- Needed: 400 a year, one for each rotary stage.
- It clamps the inner ring of a crossed roller bearing to a hollow spindle from below, and turns with them.
- Datum: the bearing's lower face, depths counted downward. The inner ring spans 110 to 122.5 mm. The outer ring, from 122.5 mm, ends in the same plane and stands still.
- The spindle's end is 0.2 mm above the datum, with twelve M4 threads 11 mm deep on a 102 mm circle, first at 15°. Its 90 mm bore must stay clear.
- The base surrounds the part with a 128 mm bore. No opening there may exceed 1.5 mm.
- The bench is at depth 6.5 mm.
- A motor stall tilts the joint with 31 N m and lifts it with 170 N.

Two rings of the bearing end in one plane and only one may be touched. The ring therefore has a step. It bears on the inner ring out to 117 mm, then drops back 0.5 mm and carries on to 126 mm. That rim passes under the stationary outer ring without touching it and closes the base's bore to a 1 mm gap.

It is turned from 6061-T6, drilled, countersunk and anodised. The bore is 90 mm, flush with the spindle's.

The thickness is 6 mm, which leaves 0.5 mm above the bench. Only flush heads fit there, so the twelve holes are countersunk. The contact face is flat across to the bore. With the spindle 0.2 mm short, the screws load the bearing first. They pull 4.6 mm inside the edge where it bears, at 111.2 mm past the bearing's 0.6 mm chamfer, so the ring dishes. Its bore touches the spindle's end at a tilt of 0.2 / 10.6 = 0.019, which takes 2π x 0.019 x 69 000 x 6³ x ln(126 / 90) / (12 x 12 x 4.6) = 900 N a screw. An M4 is tightened further than that, and of the rest the bearing gets 6 / 10.6, or 57%. The rim sinks by 0.14 mm, still clear of the bench.

In a stall the bearing pulls on the ring with up to 4 x 31 / (12 x 0.111) + 170 / 12 = 107 N per screw, far below its clamping. Levered about the bore, the most loaded screw gains at most 107 x 10.6 / 6 = 189 N, little for an M4.

The part in OpenSCAD (millimetres):

```openscad
// Inner clamp ring. Its rim closes the base from below; z = 0 bears on the bearing.

$fn = 96;
eps = 0.01;

SCREW = 4;    // thread diameter
CLEAR = 4.5;  // clearance hole
SUNK = 2.24;  // countersunk head, in thread diameters (ISO 10642)
INNER_SHOULDER = 117;
INNER_OD = 126;
INNER_H = 6;
INNER_PCD = 102;
INNER_RELIEF = 0.5;
CLAMP_SCREWS = 12;
BORE = 90;

// Places its children evenly on a pitch circle.
module circle_of(pcd, count, start = 0) {
    for (k = [0 : count - 1])
        rotate([0, 0, start + 360 * k / count])
            translate([pcd / 2, 0, 0])
                children();
}

// A solid of revolution about z, from [diameter, z] corners.
module turned(profile) {
    rotate_extrude($fn = 360)
        polygon([for (p = profile) [p[0] / 2, p[1]]]);
}

// Clearance hole with a 90 degree countersink, down from z = 0.
module countersunk_hole(d, head_d, depth) {
    rotate_extrude()
        polygon([
            [0, -depth - eps],
            [d / 2, -depth - eps],
            [d / 2, -(head_d - d) / 2],
            [head_d / 2 + eps, eps],
            [0, eps]
        ]);
}

INNER_RIM = [
    [INNER_SHOULDER, 0],
    [INNER_SHOULDER, INNER_RELIEF],
    [INNER_OD, INNER_RELIEF],
    [INNER_OD, INNER_H]
];

module ring() {
    difference() {
        turned(concat([[BORE, 0]], INNER_RIM, [[BORE, INNER_H]]));
        translate([0, 0, INNER_H])
            circle_of(INNER_PCD, CLAMP_SCREWS, 180 / CLAMP_SCREWS)
                countersunk_hole(CLEAR, SUNK * SCREW, INNER_H);
    }
}

ring();
```
